This part keeps rain, pesticide and hose water out of a drone's motor pod, between the pod's rim and a flat 2 mm lid. Both are 104 mm across; the rim's wall is only 2.2 mm thick, with eight screw bosses of 7.5 mm diameter on a radius of 47.3 mm, the first 22.5° from the arm's axis and the rest every 45°, for M3 screws. Everything within 40 mm of the centre must stay clear for a heat pad, screw heads and a vent, the lid runs warm, and at four pods a machine 1,200 are needed a year.

The joint is flat, so a flat ring stamped from 1 mm sheet does the job, with no groove to machine in the rim. EPDM stands water, weather and a warm lid.

The outside follows the rim at 104 mm. The inside is 85 mm. The bosses reach inward to 43.6 mm from the centre, so the ring passes 1 mm inside them and seals round each screw as well as along the thin wall. It also stays 2.5 mm outside the room kept for the heat pad.

The band is 9.5 mm wide, stiff enough to lay on the lid without a jig. Eight 3.3 mm holes fit closely round the M3 screws, which then locate it. Drawn down to 0.85 mm, it is squeezed by 15%, and the screws are 36 mm apart.

The model, in CadQuery:

```python
"""Pod gasket."""

import math
import cadquery as cq

POD_D = 104
GASKET_T = 1
LID_SCREWS = 8
LID_SCREW_R = 47.3


def polar(radius, angle):
    return radius * math.cos(math.radians(angle)), radius * math.sin(math.radians(angle))


LID_HOLES = [polar(LID_SCREW_R, 360 * (k + 0.5) / LID_SCREWS) for k in range(LID_SCREWS)]
GASKET_ID, GASKET_HOLE = 85, 3.3

result = (
    cq.Workplane("XY")
    .circle(POD_D / 2)
    .circle(GASKET_ID / 2)
    .pushPoints(LID_HOLES)
    .circle(GASKET_HOLE / 2)
    .extrude(GASKET_T)
)
```
